All supplies of an industrial robot enter through this part, which closes a window 90 mm wide and 138 mm high in the cast base, where M5 threads wait at (±47, ±76) from the window's centre. It carries a power housing (flange 43 x 140 mm, cutout 35 x 112, four M4 screws at 32 x 130), a signal socket with an M32 thread and a 42 mm collar, an air fitting with an M16 thread and a 26 mm collar, and an M5 earth screw that needs bare metal. Fitters pull on the plugs by hand, clay dust and splashes must stay out, and 200 a year are wanted.

Three connectors have to share a narrow window, so their layout comes first. The long power housing stands upright 22 mm to one side of the centre. The two round inlets go one above the other, 23 mm to the other side and 50 mm apart. The 42 mm collar then clears the power flange by 2.5 mm.

The plate is 110 x 168 mm, which leaves 8 mm outside the M5 screws' centres. It is laser-cut from 3 mm S235, stiff enough for hand forces on the plugs. Steel also takes the power housing's M4 threads directly, with four turns in 3 mm, so there are no loose nuts behind them. Only these four holes need drilling and tapping.

The round holes have 0.5 mm of clearance on their threads. Paint protects the plate but is kept off round the earth screw.

The plate is held only at the corners, up to 152 mm apart, and metal on metal would let dust and splashes creep in between them. So it is bedded on an unbroken 3 mm bead of silicone sealant, laid round the window and inside the M5 screws. The rim is 10 mm wide at the sides, and the window's corners, rounded to 12 mm, leave almost 9 mm to the screws' holes. The silicone is a neutral-curing one, as the acid from the common kind would attack the contacts and the bare metal at the earth screw. Whoever takes the plate off cuts the bead, and lays a new one.

The model, in build123d:

```python
"""Connector plate."""

import math
from collections import namedtuple
from functools import cache
from build123d import *

FIT = 0.04  # taken off a blind dowel hole's radius below its reamed depth; this plate has no such hole
POINT, JIG_POINT = 140, 118  # angles of the drills' points: carbide, and on the drill press
Thread = namedtuple("Thread", "pitch drill clear head sink socket")
M = {3: Thread(0.5, 2.5, 3.4, 5.5, 6.5, 2.5), 4: Thread(0.7, 3.3, 4.5, 7, 8, 3), 5: Thread(0.8, 4.2, 5.5, 8.5, 10, 4),
     6: Thread(1, 5, 6.6, 10, 11, 5), 8: Thread(1.25, 6.8, 9, 13, 15, 6), 10: Thread(1.5, 8.5, 11, 16, 18, 8),
     12: Thread(1.75, 10.2, 13.5, 18, 20, 10), 16: Thread(2, 14, 17.5, 24, 26, 14), 20: Thread(2.5, 17.5, 22, 30, 36, 17), 24: Thread(3, 21, 26, 36, 40, 19)}
PORT_PITCH = {10: 1, 16: 1.5, 25: 1.5}
PORT_THREAD = 13
Holes = namedtuple("Holes", "face spots kind d depth sink point", defaults=(0, POINT))


def up(z, x=0, y=0):
    return Plane((x, y, z), (1, 0, 0), (0, 0, 1))


def corners(x, y):
    return [(x, y), (-x, y), (-x, -y), (x, -y)]


LID_T = 3
SIDE_LID = (110, 168)  # bedded on a bead of neutral-curing silicone, round the window and inside the screws
SIDE_LID_SCREWS = corners(47, 76)
POWER_CUTOUT = (35, 112)
POWER_SCREWS = corners(16, 65)
INLET_SPOTS, INLETS = {"power": (22, 0), "signal": (-23, -35), "air": (-23, 15)}, {"signal": 32, "air": 16}  # on the side lid; threads of the round ones


def outline(points, plane=Plane.XY):
    """A sketch through corners; a corner's third number is its radius."""
    area = sum(a[0] * b[1] - b[0] * a[1] for a, b in zip(points, [*points[1:], points[0]]))
    with BuildSketch(plane) as sketch:
        Polygon(*[p[:2] for p in (points if area > 0 else points[::-1])], align=None)
        for x, y, r in (p for p in points if len(p) > 2):
            fillet(sketch.vertices().sort_by_distance((x, y, 0))[0], r)
    return sketch.sketch


def spin(points, plane=Plane.XY, mode=Mode.ADD):
    """Revolves (radius, height) corners about the plane's normal."""
    revolve(outline(points, Plane(plane.origin, plane.x_dir, -plane.y_dir)), Axis(plane.origin, plane.z_dir), mode=mode)


def pad(points, plane, amount, taper=0, mode=Mode.ADD):
    extrude(outline(points, plane), amount, taper=taper, mode=mode)


def oblong(w, h, r=0, x=0, y=0):
    return [(x + a, y + b, r) if r else (x + a, y + b) for a, b in corners(w / 2, h / 2)]


def drilled_depth(holes):
    """How deep the full diameter of a blind hole's drill goes."""
    return holes.depth + (3 * M[holes.d].pitch if holes.kind == "tap" else 2)


def hole_section(holes):
    r, depth = holes.d / 2, holes.depth
    if holes.kind in ("tap", "dowel"):
        core, end = M[holes.d].drill / 2 if holes.kind == "tap" else r - FIT, drilled_depth(holes)
        return [(0, 0), (r, 0), (r, -depth), (core, -depth), (core, -end), (0, -end - core / math.tan(math.radians(holes.point / 2)))]
    if holes.kind == "port":
        core = r - PORT_PITCH[holes.d] / 2
        return [(0, 0), (r, 0), (r, -PORT_THREAD), (core, -PORT_THREAD), (core, -depth), (0, -depth - (holes.point == JIG_POINT) * core / math.tan(math.radians(JIG_POINT / 2)))]
    if holes.kind == "way":
        return [(0, 0), (r, 0), (r, -depth), (0, -depth - r / math.tan(math.radians(JIG_POINT / 2)))]
    if holes.kind == "clear":
        r, wide = M[holes.d].clear / 2, M[holes.d].sink / 2
        if holes.sink:
            return [(0, 3), (wide, 3), (wide, -holes.sink), (r, -holes.sink), (r, -depth), (0, -depth)]
    return [(0, 0), (r, 0), (r, -depth), (0, -depth)]


@cache
def turned(points):
    with BuildPart() as body:
        spin(list(points))
    return body.part


def drill(*patterns):
    add([holes.face.location * Pos(x, y) * turned(tuple(hole_section(holes))) for holes in patterns for x, y in holes.spots], mode=Mode.SUBTRACT)


EARTH_HOLE = Holes(up(LID_T), [(-23, 48)], "clear", 5, LID_T)  # on bare metal
POWER_TAPS = Holes(up(LID_T, *INLET_SPOTS["power"]), POWER_SCREWS, "nut", 4, LID_T)
SIDE_LID_HOLES = [Holes(up(LID_T), SIDE_LID_SCREWS, "clear", 5, LID_T), EARTH_HOLE, POWER_TAPS, *[Holes(up(LID_T), [INLET_SPOTS[name]], "drill", d + 0.5, LID_T) for name, d in INLETS.items()]]

with BuildPart() as lid:
    pad(oblong(*SIDE_LID, 6), up(0), LID_T)
    pad(oblong(*POWER_CUTOUT, 2), POWER_TAPS.face, -LID_T, mode=Mode.SUBTRACT)
    drill(*SIDE_LID_HOLES)

result = lid.part
```
